- Joins a truck's straddle leg to the cross tube that holds it.
- Datum: the tube's axis, level and square to the leg, and the plane of the tube's outer end.
- The tube is 170 mm in outside diameter and butts against this part, and against the leg's inner flank where the leg covers its end.
- The leg is a solid steel bar, 140 mm wide and 90 mm high. Its rear end is 33 mm ahead of the axis and its top 21 mm below it. Its inner flank lies in the tube's end plane.
- Pallets pass on the inner side: nothing may project beyond the end plane. Outward, stay within the leg's width.
- The wheels push the leg up with 20 kN, 780 mm ahead of the axis.
- Dry indoor floors; 120 a year.

The leg's load arrives as 20 kN x 780 mm = 15.6 kN m of twist on the tube, and this part has to turn leg bending into tube torsion. A single thick plate does it without a built-up box: 75 mm S355, flame-cut, with no machining.

Around the tube it is a disc of 98 mm radius, which leaves a 13 mm ledge outside the tube for the weld, except over 53 degrees low at the front: there the tube stands on the leg's flank, and its weld runs on across the bar. A square-cornered notch takes the bar: its end butts against the disc and its top lies under a tapering nose. That gives the welds two directions to work in.

The nose runs to 322 mm ahead of the axis and thins to 14 mm, so stiffness fades out gradually. Beyond it the bar alone carries 20 kN x 458 mm, or 48 MPa. Just behind the notch the plate is 185 mm deep and sees about 35 MPa. The inner face is flush with the leg, clear of the pallets. That leaves no corner for a fillet there, and with square notch edges the leg would hang on its outer welds alone. So both notch edges have a 10 mm bevel at 45 degrees for a flush weld, cut with the torch. Both faces have it, so that one plate serves left and right; on the outer face the bevel is filled and a fillet laid over it. At the nose's tip it leaves 4 mm of the face, and the weld makes up the rest. The inner seam is welded and ground flush before the tube goes on.

CAD program (CadQuery, mm):

```python
"""Torque arm. x runs forward and z up, with the tube's axis at x = 998, z = 165; y = 0 is the plate's mid-plane, 37.5 mm from the tube's end."""

import math
import cadquery as cq

LEG_AXIS = (998, 165)
TORQUE_ARM_R = 98
TORQUE_ARM_Y = (535, 610)
LEG_X = (1031, 1422)
LEG_Z = (54, 144)
BEVEL = 10  # at 45 degrees, for the leg's flush weld


def span(pair):
    return pair[1] - pair[0]


def polar(d, angle, centre=(0, 0)):
    return (centre[0] + d / 2 * math.cos(math.radians(angle)), centre[1] + d / 2 * math.sin(math.radians(angle)))


half = span(TORQUE_ARM_Y) / 2

disc = cq.Workplane("XZ").center(*LEG_AXIS).circle(TORQUE_ARM_R).extrude(half, both=True)
arm = (
    cq.Workplane("XZ")
    .polyline([LEG_AXIS, polar(2 * TORQUE_ARM_R, 71, LEG_AXIS), (1320, LEG_Z[1] + 14), (1320, LEG_Z[1]), (LEG_AXIS[0], LEG_Z[1])])
    .close()
    .extrude(half, both=True)
)
leg = (
    cq.Workplane("XZ")
    .moveTo(LEG_X[0], LEG_Z[0])
    .rect(span(LEG_X), span(LEG_Z), centered=False)
    .extrude(half, both=True)
)
part = disc.union(arm).cut(leg)

# The notch's edges on both faces, so that one plate serves left and right
result = (
    part.edges()
    .filter(lambda e: abs(e.Center().y) > 1 and (abs(e.Center().x - LEG_X[0]) < 1 or abs(e.Center().z - LEG_Z[1]) < 1))
    .chamfer(BEVEL)
)
```
